Each arm of an eight-rotor drone carries two motors back to back, 200 mm from the craft's centre, and must come out alone after a crash. Two body plates 8 mm apart hold it, the upper reaching to radius 80 and the lower to 77, with an M4 bolt at 56, an M3 screw that stays in place at 21.6, and a locating socket 15.7 mm wide whose floor is at 14.9; legs leave 22 mm of width around radius 70. At the tip a 3 mm motor plate lies on each face, fixed by M3 screws at (−23.5, ±8) and (21.5, 5.7) from the motor axis, and motor screw heads 5.7 mm across project inward on a 19 mm circle. The pair lifts with 40 N, and 1,200 arms are needed a year.

Lift bends the arm most where the upper plate ends, 120 mm from the motors. At 15.5 × 8 mm the stress there is 4,800 N mm / 165 mm³ = 29 MPa, and the tip rises 0.6 mm in woven carbon of 55 GPa. The phenolic laminate in the parts list is too soft for flight and serves trial fits. A flat bar routes from sheet with no tool, so a single spare is cheap.

The root is an open fork 3.2 mm wide. It slides off the standing M3 screw, so only the M4 bolt has to come out.

At the tip, four 6.2 mm holes swallow the motors' screw heads, and three 4.4 mm holes take pressed threaded bushes. The arm widens to 25.4 mm at the two inner bushes, which leaves 2.5 mm of wall outside each. Beyond the motor it runs out into a pointed guard.

CAD program (CadQuery, mm):

```python
"""Arm."""

from math import dist, hypot
import cadquery as cq

ARM_T = 8
CORNER_R = 2
M3_CLEAR = 3.2
M4_CLEAR = 4.2
BUSH_HOLE = 4.4
MOTOR_R = 400 / 2
ARM_W, ARM_ROOT_R, ARM_BOLT_R = 15.5, 15, 56
MOTOR_CIRCLE, MOTOR_BORE = 19, 6.5  # 4 x M3 on a 19 mm circle, as on 28 mm outrunners
MOTOR_HEAD_ROOM = 6.2  # for the heads of the motor screws
PAD_FLANK = [(-30.5, ARM_W / 2), (-25.5, 12.7, 4), (-21.5, 12.7, 4), (-16.5, ARM_W / 2), (-12.7, ARM_W / 2), (-9, 11.5)]
PAD_GUARD = [(22, 11.5, 4), (33.2, 0.3, 1.3), (20.3, 0.3), (8.5, -11.5)]
PAD_SCREWS = [(-23.5, 8), (-23.5, -8), (21.5, 5.7)]
STACK = 30.5  # standard controller pattern


def prism(corners, height, radius):
    """A plate through the corners, each rounded by its own radius or the common one."""
    radii = {corner[:2]: corner[2] if len(corner) > 2 else radius for corner in corners}
    body = cq.Workplane("XY").polyline(list(radii)).close().extrude(height)
    for r in sorted(set(radii.values())):
        spots = [spot for spot in radii if radii[spot] == r]
        body = (
            body.edges("|Z")
            .filter(lambda e: any(dist(spot, (e.Center().x, e.Center().y)) < 1e-4 for spot in spots))
            .fillet(r)
        )
    return body


PAD_OUTLINE = PAD_FLANK + PAD_GUARD + [(x, -y, *r) for x, y, *r in PAD_FLANK[::-1]]
ARM_OUTLINE = [(ARM_ROOT_R, ARM_W / 2), *[(MOTOR_R + x, *rest) for x, *rest in PAD_OUTLINE], (ARM_ROOT_R, -ARM_W / 2)]

# The fork slides onto a board screw, so one bolt frees the arm
fork_depth = hypot(STACK / 2, STACK / 2) - ARM_ROOT_R

arm = (
    prism(ARM_OUTLINE, ARM_T, CORNER_R)
    .faces(">Z").workplane(origin=(0, 0, 0))
    .pushPoints([(ARM_ROOT_R, 0)]).slot2D(2 * fork_depth + M3_CLEAR, M3_CLEAR).cutThruAll()
    .pushPoints([(ARM_BOLT_R, 0)]).hole(M4_CLEAR)
    .faces(">Z").workplane(origin=(MOTOR_R, 0, 0))
    .pushPoints([(0, 0)]).hole(MOTOR_BORE)
    .polarArray(MOTOR_CIRCLE / 2, 45, 360, 4).hole(MOTOR_HEAD_ROOM)
    .pushPoints(PAD_SCREWS).hole(BUSH_HOLE)
)

result = arm
```
